This is the wheel body between a direct-drive motor and a soft tyre on a 1 kg balancing robot; 10,000 are needed a year. Distances are outward from the rotor's face. The rotor is 33 mm across, reaches 18.5 mm inward, and has a 9 mm spigot, four M2.5 threads on a 16 mm circle and, at 45° to them, two opposite 2.5 mm holes on a 24 mm circle. The tyre spans −11.5 to +17.5 mm, with a free bore of 53.2 mm and a groove 0.55 mm deep round it, from −0.6 to +2.6 mm. A hub cap of 51 mm enters from outside with its foot at 13.9 mm; four 5 mm wide barbs at 45° catch at 15.4 mm, and it must come off again for access to the screws. Peak torque is 0.13 N m and reverses constantly; a landing puts 20 N on the tyre.

Torque that reverses all the time would work a screwed joint loose, so two pegs of 2.47 mm enter the rotor's holes and take it: 0.13 N m over 24 mm is 5.4 N each. The four screws only clamp.

The web is 2 mm thick and lies on the rotor's face, 2 mm from the tyre's middle plane, so a 20 N landing bends it with only 40 N mm. PC-ABS is tough enough for this and moulds true.

The outside is 54.4 mm, which stretches the tyre by 2.2 %. A 0.6 mm bead sits in its groove and keeps it from creeping sideways. Twelve small ribs stiffen the inner half, where the wall is about 1.6 mm.

The cap's foot rests on a step, and its barbs catch in four windows that the tyre covers. Two slides form these. To free the cap, the tyre is first pulled off outward; the barbs are then pressed in there while a rod pushes through one of two 3 mm holes in the web.

The model, in CadQuery:

```python
"""Rim. Z is the wheel's axis and points outward; the rotor's face is at z = 58.5."""

import cadquery as cq

WALL = 2
DEEP_DRAFT = 0.6
MOTOR_FACE = 58.5
MOTOR_ROTOR_PCD = 16
MOTOR_PILOT_D = 9
DRIVE_PEG, DRIVE_PEG_PCD = (2.5, 2), 24  # two pegs of the rim in holes of the rotor
TYRE_D = 60
RIM_R, RIM_BORE_R, RIM_X, RIM_BEAD, RIM_RIBS = 27.2, 25.55, (46.5, 76.4), 0.6, 12
CAP_R = 25.5
CAP_CATCH = 73.9
CAP_FOOT = 72.4
CATCH_WINDOW_X = (15.4, 21.2)
CATCH_ROOM = 0.2
PUSH_HOLE_D, PUSH_HOLE_PCD = 3, 42  # a rod pushes the hub cap off through them

RIM_WEB = (MOTOR_FACE, MOTOR_FACE + WALL)


def catch_windows():
    x = sum(CATCH_WINDOW_X) / 2
    width = CATCH_WINDOW_X[1] - CATCH_WINDOW_X[0]
    height = CAP_CATCH + CATCH_ROOM - CAP_FOOT
    return (
        cq.Workplane("XZ")
        .pushPoints([(x, CAP_FOOT + height / 2), (-x, CAP_FOOT + height / 2)])
        .rect(width, height)
        .extrude(TYRE_D, both=True)
    )


(inner, outer), (web_in, web_out) = RIM_X, RIM_WEB
web = cq.Workplane("XY", origin=(0, 0, web_in))

# Profile of (radius, level), revolved about Z
rim = (
    cq.Workplane("XZ")
    .polyline([
        (MOTOR_PILOT_D / 2 + 0.05, web_in),
        (RIM_BORE_R - 0.1, web_in),
        (RIM_BORE_R + 0.1, inner),
        (RIM_R - 0.3, inner),
        (RIM_R, inner + 0.3),
        (RIM_R + 0.15, web_in - 0.6),
        (RIM_R + RIM_BEAD - 0.05, web_in + 0.2),
        (RIM_R + RIM_BEAD, sum(RIM_WEB) / 2),
        (RIM_R + RIM_BEAD - 0.05, web_out - 0.2),
        (RIM_R + 0.15, web_out + 0.6),
        (RIM_R, outer - 0.3),
        (RIM_R - 0.3, outer),
        (RIM_BORE_R + 0.2, outer),
        (RIM_BORE_R + 0.05, outer - 0.5),
        (RIM_BORE_R, CAP_FOOT),
        (CAP_R - 1, CAP_FOOT),
        (CAP_R - 1.15, web_out),
        (MOTOR_PILOT_D / 2 + 0.05, web_out),
    ])
    .close()
    .revolve(360, (0, 0, 0), (0, 1, 0))
)

ribs = (
    web.polarArray(RIM_BORE_R - 0.7, 0, 360, RIM_RIBS)
    .slot2D(1.8 + 1.2, 1.2)
    .extrude(inner + 1.5 - web_in, taper=DEEP_DRAFT)
)
pegs = (
    web.polarArray(DRIVE_PEG_PCD / 2, 0, 360, 2)
    .circle((DRIVE_PEG[0] - 0.03) / 2)
    .extrude(-DRIVE_PEG[1], taper=DEEP_DRAFT)
)
screw_holes = web.polarArray(MOTOR_ROTOR_PCD / 2, 45, 360, 4).circle(2.7 / 2).extrude(WALL)
push_holes = web.polarArray(PUSH_HOLE_PCD / 2, 0, 360, 2).circle(PUSH_HOLE_D / 2).extrude(WALL)

result = (
    rim.union(ribs)
    .cut(catch_windows())
    .union(pegs)
    .cut(screw_holes)
    .cut(push_holes)
)
```
